- Backbone of a vertical slide that carries a syringe and the drive of its plunger.
- Datum: centre of the lower ball block, on the rear face; x right, z up.
- Behind: two ball blocks at z 0 and 73. M3 threads at x ±7.5, 8 mm above and below each centre, 3 mm deep.
- In front:
  - plunger rail on x -24, M3 screws at z 1, 41, 101;
  - its end buffers, M3, at (-33, -2.5) and (-33, 102.5);
  - home sensor, M3, at (-39.5, 76);
  - lifting lug, M3, at (±6, 48.5);
  - bearing block, M3 from behind, at x -33 and -15, z -28;
  - syringe holder, M4 from behind, at x -24 and -2, z -67.5.
- Load: the plunger screw pulls 50 N between bearing and rail, 32 mm ahead of the datum face.
- Room: x -46 to 14.5, z -77 to 112, 8 mm thick.
- 200 a year.

Every neighbour bolts to one of two parallel faces, so the part is a plain plate. I take 6061 at 6.35 mm: the blank is cut by laser, the holes are milled in one clamping so that the plunger rail lines up with the ball blocks, and it is anodised black.

The outline, 56.5 x 185 mm, runs from the foot of the syringe holder to just above the plunger rail and keeps about 2 mm from its surroundings.

The plunger's pull acts 28.8 mm ahead of the plate's middle, so it bends the plate with 50 × 28.8 = 1,440 N mm. At the block screws, 44.5 mm of width is left between the counterbores: 299 mm³, or 4.8 MPa.

The block screws come from the front and sink 2.85 mm. That leaves 3.5 mm under their heads, and an M3x6 screw ends 0.5 mm short of the block's floor. Rail, lug, buffers and sensor have threads in the plate; holder and bearing block have clearance holes for screws from behind.

The model, in build123d:

```python
"""Lift plate. Its front is y = 0; the brief's datum lies at (0, 6.35, 352)."""

from build123d import *

UP = (0, 0, 1)
FORE = (0, -1, 0)
BOTH = (-1, 1)
PLATE = 6.35
CLEAR = {3: 3.4, 4: 4.5, 6: 6.6}
COUNTERBORE = {3: 6.0, 4: 8.0, 6: 11.0}
MGN9C, MGN9H = (9, 6.5, 10, 20, 29, 15, 10, 3, 20), (9, 6.5, 10, 20, 40, 15, 16, 3, 20)
LIFT_SINK = 2.85
BUFFER_D = 8
PLUNGER_RANGE = (-66, 2)
LIFT_BLOCKS = (352, 425)
PLUNGER_BLOCK = 434
PLUNGER_RAIL_SCREWS = (353, 393, 453)
NUT_SEAT = 9
LIFT_NUT_Z = 405
LUG_SCREWS = (-6, 6)
PLUNGER_SCREW = (-24, 66)
HOLDER_Z = 277
HOLDER_H = 15
HOLDER_SCREWS = (-24, -2)
BEARING_BLOCK_Z = 318
BEARING_BLOCK_H = 12
BEARING_BLOCK_SCREWS = 9


def at(point, way=UP, x=None):
    """A place whose z points along way."""
    return Plane(origin=point, x_dir=x, z_dir=way).location


def square(x, y, a, b=None):
    """Four points round x, y, a apart in x and b apart in y."""
    return [(x + i * a / 2, y + j * (b or a) / 2) for i in BOTH for j in BOTH]


def rectangle(x0, x1, y0, y1, r=0):
    return [(x0, y0, r), (x1, y0, r), (x1, y1, r), (x0, y1, r)]


def prism(plane, corners, height, mode=Mode.ADD, draft=0):
    """Extrudes an outline along the plane's normal; a corner's third number is its radius."""
    with BuildSketch(plane) as sketch:
        with BuildLine():
            Polyline(*[c[:2] for c in corners], close=True)
        make_face()
        for x, y, r in (c for c in corners if len(c) > 2 and c[2]):
            fillet(sketch.vertices().sort_by_distance((x, y, 0))[0], r)
    extrude(sketch.sketch, height, dir=plane.z_dir, taper=draft, mode=mode)


def pins(points, way, d, length, mode=Mode.ADD):
    with Locations(*[at(p, way) for p in points]):
        Cylinder(d / 2, length, align=(Align.CENTER, Align.CENTER, Align.MIN), mode=mode)


def holes(points, way, d, depth):
    """Holes into the face that looks along way."""
    pins(points, -Vector(way), d, depth, Mode.SUBTRACT)


def counterbored(points, way, m, depth, through):
    holes(points, way, CLEAR[m], through)
    holes(points, way, COUNTERBORE[m], depth)


def facing(points, y):
    return [(x, y, z) for x, z in points]


def block_holes(rail, x, y):
    return square(x, y, rail[5], rail[6])


def buffers(rail, first, last, travel):
    """Where along its rail the two buffers of an axis stand."""
    return first + travel[0] - (rail[4] + BUFFER_D) / 2, last + travel[1] + (rail[4] + BUFFER_D) / 2


LIFT_BLOCK_HOLES = [p for z in LIFT_BLOCKS for p in block_holes(MGN9H, 0, z)]
PLUNGER_RAIL_HOLES = [(PLUNGER_SCREW[0], z) for z in PLUNGER_RAIL_SCREWS]
PLUNGER_BUFFERS = [(PLUNGER_SCREW[0] - 9, z) for z in buffers(MGN9C, PLUNGER_BLOCK, PLUNGER_BLOCK, PLUNGER_RANGE)]
PLUNGER_SENSOR = (PLUNGER_SCREW[0] - 15.5, 428)
HOLDER_HOLES = [(x, HOLDER_Z + HOLDER_H / 2) for x in HOLDER_SCREWS]
BEARING_BLOCK_HOLES = [(PLUNGER_SCREW[0] + s * BEARING_BLOCK_SCREWS, BEARING_BLOCK_Z + BEARING_BLOCK_H / 2) for s in BOTH]
LUG_HOLES = [(x, LIFT_NUT_Z - NUT_SEAT / 2) for x in LUG_SCREWS]

with BuildPart() as plate:
    prism(Plane.XZ, rectangle(-44, 12.5, HOLDER_Z, 462, 2), -PLATE)
    counterbored(facing(LIFT_BLOCK_HOLES, 0), FORE, 3, LIFT_SINK, PLATE)
    holes(facing(PLUNGER_RAIL_HOLES + PLUNGER_BUFFERS + LUG_HOLES + [PLUNGER_SENSOR], 0), FORE, 3, PLATE)
    holes(facing(HOLDER_HOLES, 0), FORE, CLEAR[4], PLATE)
    holes(facing(BEARING_BLOCK_HOLES, 0), FORE, CLEAR[3], PLATE)

result = plate.part
```
